The bridge of our palletizer is driven by two of these, one at each end of a common 25 mm shaft, each running on a hardened rack. The rack is module 2, 20 degrees, 24 mm wide, with its pitch line 22 mm above its back; the shaft's axis is 52 mm above that back.

The wheel must be free to turn on the shaft until both are in mesh and the bridge stands square, and then be locked at any angle. A keyless bush does this: 38 mm outside, gripping over 22 mm, good for 300 N m. The drive's peak is 3.24 kN at the rack; let one wheel take it all. Open grease, board dust, two shifts. 24 a year.

The axis stands 30 mm above the rack's pitch line, so module 2 gives 30 teeth. The face is 22 mm wide, 1 mm inside the rack on each side and exactly the length that the bush grips.

At 3.24 kN the tooth root sees about 3240 / (22 x 2 x 0.36) = 205 MPa. C45 carries that, and hardened teeth stand up to the hardened rack. The torque is 3.24 x 30 = 97 N m, a third of what the bush holds.

The bore is a plain 38 mm without a keyway, so any angle can be locked. It leaves 8.5 mm of steel below the teeth. Chamfers of 0.8 lead the bush in. The teeth are 0.15 mm thin for backlash. The blank is turned, hobbed and hardened, and the bore is ground last, with the wheel held by its teeth, so that it is round and true to them. What hardening does to the shape of the teeth themselves stays.

The part in CadQuery (millimetres):

```python
"""Pinion."""

import math
import cadquery as cq


def polar(r, degrees):
    return r * math.cos(math.radians(degrees)), r * math.sin(math.radians(degrees))


LOCK_D = 38
MODULE = 2
TEETH = 30
BACKLASH = 0.15
TOOTH, PINION_R = math.pi * MODULE, MODULE * TEETH / 2
PINION_FACE = 22
PINION_LEAD_IN = 0.8


def pinion_teeth():
    pressure = math.radians(20)
    base, root, tip = PINION_R * math.cos(pressure), PINION_R - 1.25 * MODULE, PINION_R + MODULE

    def flank(r, middle, side):
        roll = math.acos(min(base / r, 1))
        half = (TOOTH / 2 - BACKLASH) / (2 * PINION_R) + math.tan(pressure) - pressure - math.tan(roll) + roll
        return polar(r, middle + side * math.degrees(half))

    outline = cq.Workplane("XY").moveTo(*flank(root, 0, -1))
    for a in (360 * k / TEETH for k in range(TEETH)):
        if a > 0:
            outline = outline.lineTo(*flank(root, a, -1))
        outline = (
            outline.lineTo(*flank(base, a, -1))
            .threePointArc(flank(PINION_R, a, -1), flank(tip, a, -1))
            .threePointArc(polar(tip, a), flank(tip, a, 1))
            .threePointArc(flank(PINION_R, a, 1), flank(base, a, 1))
            .lineTo(*flank(root, a, 1))
        )
    return outline.close().extrude(PINION_FACE)


result = (
    pinion_teeth()
    .faces(">Z")
    .workplane(origin=(0, 0, PINION_FACE))
    .hole(LOCK_D)
    .edges(cq.selectors.BoxSelector((-1, -1, -1), (1, 1, PINION_FACE + 1)))
    .chamfer(PINION_LEAD_IN)
)
```
